This is the deck of a small classroom robot car; everything else is fixed to it. Datum: the wheel axle's line at mid-width, x forward, y left, in mm.

- M3 screws from below: motor brackets at x 13 and 28, y ±45; caster at x 79.2, y ±14; battery box at x 20, y ±6.5.
- A second bracket position at y ±35.5.
- Motor leads, 1.8 thick, pass aslant at (17, ±18) and (23, ±17.5).
- A connector 5.75 (x) by 7.4 (y) passes through at (66.5, 8.5).
- Taped on top: boards from x −22 to 77.5, within y −32.5 to 36.1; a breadboard from x 82.1 to 117.1, which may overhang slightly.
- Tyres turn outside y ±54.5, back to x −24.
- Pupils bolt on extras.
- Load: 20 N anywhere, with the car held.
- 5,000 a year, with little money for tooling.

A flat part at 5,000 a year suits laser-cut acrylic: no tool, and holes cost almost nothing. The masking paper stays on.

The sheet is 2.5 mm thick. A hard case is a push on a tail corner, 33 mm behind the bracket screws at x = 13. If a 40 mm strip carries it, less the two holes there, the stress is 20 × 33 / (33 × 2.5² / 6) = 19 MPa, against about 60 MPa for acrylic.

The width of 104 mm leaves 2.5 mm to each tyre. The tail ends at x = −22.5, inside the tyres' reach. The nose is a 130 mm arc with 14 mm corners, and a round notch is cut into each side at x = 54.5.

Fixing holes are 3.4 mm for M3. Lead holes, the second bracket position and sixteen spare holes are 3.6 mm. The connector's window is 8 × 9.5 mm, about 1 mm clear all round, with 1.5 mm corner radii because acrylic cracks from sharp ones.

The model, in FreeCAD:

```python
"""Plate. Acrylic sheet, its brown masking paper left on. Its underside is z = 0, 14.3 mm above the wheel axle."""

import math
import FreeCAD as App
import Part
from FreeCAD import Vector

SIDES = (-1, 1)  # right, left
SCREW_HOLE = 3.4
PLATE_T, PLATE_W = 2.5, 104
TAIL_X, TAIL_R = -22.5, 8
NOSE_X, NOSE_R, NOSE_CORNER_R = 116, 130, 14
NOTCH_X, NOTCH_R, NOTCH_DEPTH = 54.5, 25, 14.5
SPARE_HOLE = 3.6
SPARE_HOLES = [(-16, 31.5), (-6, 39.5), (-6, 45), (6, 12), (82, 40.5), (82, 46), (105, 33), (108.5, 24)]  # and mirrored
SPARE_CLAMP_Y = 35.5  # a second place for the clamps
LEAD_HOLES = [(17, 18), (23, 17.5)]  # red and black motor lead, and mirrored
MOUNT_X = 20.5
CLAMP_SCREW_PITCH = 15
CLAMP_SCREW_Y = 45
CASTER_X = 79.2
CASTER_SCREW_PITCH = 28
UNO_AT = (77.5, -32.5)
INLET_AT = (41, 10.5)
INLET_WINDOW = (8, 9.5)
INLET_WINDOW_R = 1.5
INLET_OFFSET = 0.5
BOX_X = 15
BOX_SCREW_X, BOX_SCREW_PITCH = 5, 13


def mirrored(points):
    return [(x, side * y) for side in SIDES for x, y in points]


def on_uno(x, y):
    return UNO_AT[0] - y, UNO_AT[1] + x


def upright_edges(shape):
    return [e for e in shape.Edges if abs(e.CenterOfMass.z - PLATE_T / 2) < 0.01]


def cylinders(points, radius):
    return [Part.makeCylinder(radius, PLATE_T, Vector(x, y, 0)) for x, y in points]


CLAMP_SCREWS = mirrored([(MOUNT_X + k * CLAMP_SCREW_PITCH / 2, CLAMP_SCREW_Y) for k in SIDES])
CASTER_SCREWS = mirrored([(CASTER_X, CASTER_SCREW_PITCH / 2)])
BOX_SCREWS = mirrored([(BOX_X + BOX_SCREW_X, BOX_SCREW_PITCH / 2)])
OPEN_HOLES = mirrored(SPARE_HOLES + LEAD_HOLES) + [(x, math.copysign(SPARE_CLAMP_Y, y)) for x, y in CLAMP_SCREWS]
WINDOW_AT = on_uno(INLET_AT[0], INLET_AT[1] + INLET_OFFSET)

# straight tail and sides, arched nose
half_w = PLATE_W / 2
corner_x = NOSE_X - NOSE_R + math.sqrt(NOSE_R**2 - half_w**2)
sides = Part.makePolygon([
    Vector(corner_x, half_w, 0),
    Vector(TAIL_X, half_w, 0),
    Vector(TAIL_X, -half_w, 0),
    Vector(corner_x, -half_w, 0),
])
nose = Part.Arc(Vector(corner_x, -half_w, 0), Vector(NOSE_X, 0, 0), Vector(corner_x, half_w, 0)).toShape()
plate = Part.Face(Part.Wire(sides.Edges + [nose])).extrude(Vector(0, 0, PLATE_T))
plate = plate.makeFillet(TAIL_R, [e for e in upright_edges(plate) if abs(e.CenterOfMass.x - TAIL_X) < 0.1])
plate = plate.makeFillet(NOSE_CORNER_R, [e for e in upright_edges(plate) if abs(e.CenterOfMass.x - corner_x) < 0.1])

# notches for the wheels
plate = plate.cut(cylinders(mirrored([(NOTCH_X, half_w - NOTCH_DEPTH + NOTCH_R)]), NOTCH_R))
notch_corners = [
    e for e in upright_edges(plate)
    if abs(e.CenterOfMass.x - NOTCH_X) < NOTCH_R and abs(e.CenterOfMass.y) > half_w - 0.1
]
plate = plate.makeFillet(1, notch_corners)

# inlet window
window = Part.makeBox(
    *INLET_WINDOW, PLATE_T,
    Vector(WINDOW_AT[0] - INLET_WINDOW[0] / 2, WINDOW_AT[1] - INLET_WINDOW[1] / 2, 0),
)
window = window.makeFillet(INLET_WINDOW_R, upright_edges(window))

screw_holes = cylinders(CLAMP_SCREWS + CASTER_SCREWS + BOX_SCREWS, SCREW_HOLE / 2)
open_holes = cylinders(OPEN_HOLES, SPARE_HOLE / 2)

result = plate.cut([window] + screw_holes + open_holes)
Part.show(result)
```
